Eight small modules, cameras and infrared lamps in turn, look outward from inside a round housing on a mast. One part holds them all.

Datum: mast axis and the metal floor.
- Modules every 45 degrees from 0, centred 37 mm up: boards 17 wide, 28 high. Lenses, up to 14 wide, reach 19.5 mm from the board's back. Two 2.2 mm tapping screws each, 22 apart vertically.
- Housing: bore 88 mm, roof 54 mm up. At the floor it narrows to 78.
- On a 62 mm circle in the floor: four M5 screw heads, 8.5 mm wide, at 22.5 degrees and every 90 on. They clamp metal joints and must not press on this part. Two M3 threads at 67.5 and 247.5 degrees are free for it.
- Twelve leads of 3 to 4 mm come up through a 40 mm hole: one for each module, and four that go on through the middle of the roof.
- 200 a year.

An octagonal post gives each module its own flat. Boards 17 mm wide need at least 41 mm across flats, and lenses 14 mm wide that reach out 19.5 mm allow almost 48 in the 88 mm bore. I take 46: the faces are 19 mm wide, and the lenses stay 0.9 mm off the housing.

A 34 mm bore takes the leads and leaves 6 mm of wall for the screws. Each face has two 1.7 mm pilots and an 8 mm hole for its lead. The post ends 52 mm up, under the roof.

The 77 × 3 mm flange has 10 mm holes around the M5 heads, so those screws clamp only metal, and two 3.4 mm holes for its own.

With holes in eight directions, milling would take many set-ups. Printed in PA12, they cost nothing extra and need no tool.

The part in CadQuery (millimetres):

```python
"""Camera carrier. z runs up the mast's axis; the metal floor, which is the band's, lies at z = 996."""

import math
import cadquery as cq

SIDES = (-1, 1)
CLEAR = {2: 2.4, 2.5: 2.9, 3: 3.4, 4: 4.5, 5: 5.5, 6: 6.6, 8: 9}  # ISO 273 medium


def polar(r, angle):
    return r * math.cos(math.radians(angle)), r * math.sin(math.radians(angle))


def circle_of(d, count, start=0):
    return [polar(d / 2, start + k * 360 / count) for k in range(count)]


BAND_SCREWS, BAND_FLOOR = circle_of(62, 4, 22.5), 996
WINDOWS = 8
WINDOW_Z = 1033
CARRIER_FLATS = 46
MODULE_SCREWS = 22
CARRIER_FLANGE, CARRIER_SCREWS, BAND_HEAD_ROOM = (77, 3), circle_of(62, 2, 67.5), 10  # the flange clears the heads of the band's screws, which clamp metal only


def window_plane(k, r):
    a = k * 360 / WINDOWS
    return cq.Plane(origin=(*polar(r, a), WINDOW_Z), xDir=(*polar(1, a + 90), 0), normal=(*polar(1, a), 0))


d, t = CARRIER_FLANGE
floor = cq.Workplane("XY", origin=(0, 0, BAND_FLOOR))

carrier = (
    floor.circle(d / 2).extrude(t)
    .pushPoints(BAND_SCREWS).circle(BAND_HEAD_ROOM / 2).cutThruAll()
    .pushPoints(CARRIER_SCREWS).circle(CLEAR[3] / 2).cutThruAll()
)
column = (
    floor.transformed(rotate=(0, 0, 180 / WINDOWS))
    .polygon(WINDOWS, CARRIER_FLATS / math.cos(math.pi / WINDOWS))
    .extrude(WINDOW_Z + 15 - BAND_FLOOR)
)
carrier = carrier.union(column).cut(floor.circle(34 / 2).extrude(60))

for k in range(WINDOWS):
    face = cq.Workplane(window_plane(k, CARRIER_FLATS / 2))
    screws = face.pushPoints([(0, s * MODULE_SCREWS / 2) for s in SIDES]).circle(1.7 / 2).extrude(-7)
    window = face.circle(8 / 2).extrude(-8)
    carrier = carrier.cut(screws).cut(window)

result = carrier
```
